Where the lower leg of a shower chair telescopes over the upper one, the cut end of the outer tube would scrape the paint and catch fingers. Cover that end and guide the inner tube through it.

Datum: the outer tube's top end. That tube is 25.4 mm outside and 23 mm inside, its edge chamfered 0.4 mm, with a groove 24.4 mm in diameter and 3 mm wide centred 7 mm down. Its uppermost locking hole begins 45.75 mm down and must stay clear. The inner tube is 22 mm and slides through over 125 mm of travel. Both are powder coated, about 0.08 mm thick.

It is pushed on by hand once, must stay on when the leg is adjusted, and lives in warm soapy water. 80,000 a year.

Polypropylene slides on paint without scratching it, ignores soap and stretches enough to snap on, and 80,000 a year pays for an injection mould.

A 2 mm lip stands above the tube's end and covers the cut edge. Its 22.5 mm bore guides the inner tube with 0.5 mm of play, of which the coat takes 0.16 mm. A 19 mm skirt grips the outside and stops well short of the hole.

The bead is 24.7 mm inside, so it stretches (25.56 − 24.7) / 24.7 = 3.5 % over the coated tube and then drops into the groove. Its lower face is a long, gentle ramp for pushing on. The upper face, which holds, slopes at 30° rather than square, so that the moulding strips off its core. The skirt's bore has 1° of draft. The outside bulges from 28 to 29.2 mm at mid-height, where the mould parts, and the top edge is rounded 1.5 mm.

CAD program (OpenSCAD, mm):

```openscad
// Collar.

$fn = 96;

TUBE_D = 22;
GROOVE_AT = 7;
COLLAR_D = 29.2;
COLLAR_END_D = 28;
COLLAR_SKIRT = 19;
COLLAR_LIP = 2;
COLLAR_R = 1.5;
COLLAR_BORE = 25.55;  // on the coated outer tube
COLLAR_DRAFT = 1;
// snaps into the outer tube's groove; its back slopes 30 degrees, so that it strips from the core
BEAD_D = 24.7;
BEAD_W = 3.4;
BEAD_BACK = 0.9;
COLLAR_PLAY = 0.5;  // round the bare inner tube; the coat takes 0.16 of it

guide = (TUBE_D + COLLAR_PLAY) / 2;
end = COLLAR_END_D / 2;
taper = tan(COLLAR_DRAFT);
bore = [
    for (depth = [0, GROOVE_AT - BEAD_W / 2, GROOVE_AT + BEAD_W / 2, COLLAR_SKIRT])
        [COLLAR_BORE / 2 + depth * taper, -depth]
];
crest = [BEAD_D / 2, BEAD_W / 2 - BEAD_BACK - GROOVE_AT];

// The barrelled outside: an arc through both ends and the widest point
half_length = (COLLAR_LIP + COLLAR_SKIRT) / 2;
bulge = COLLAR_D / 2 - end;
barrel_r = (half_length * half_length + bulge * bulge) / (2 * bulge);
barrel_centre = [COLLAR_D / 2 - barrel_r, (COLLAR_LIP - COLLAR_SKIRT) / 2];

// The fillet at the lip touches the barrel at this angle
fillet_angle = asin((half_length - COLLAR_R) / (barrel_r - COLLAR_R));
fillet_centre = barrel_centre
    + (barrel_r - COLLAR_R) * [cos(fillet_angle), sin(fillet_angle)];

function arc(centre, r, start, stop, steps, first = 0) = [
    for (i = [first:steps])
        let (a = start + (stop - start) * i / steps)
            centre + r * [cos(a), sin(a)]
];

module section() {
    polygon(concat(
        [[guide, COLLAR_LIP], [guide + 0.1, 0], bore[0], bore[1], crest, bore[2], bore[3]],
        arc(barrel_centre, barrel_r, -asin(half_length / barrel_r), fillet_angle, 24),
        arc(fillet_centre, COLLAR_R, fillet_angle, 90, 24, first = 1)
    ));
}

module collar() {
    rotate_extrude() section();
}

collar();
```
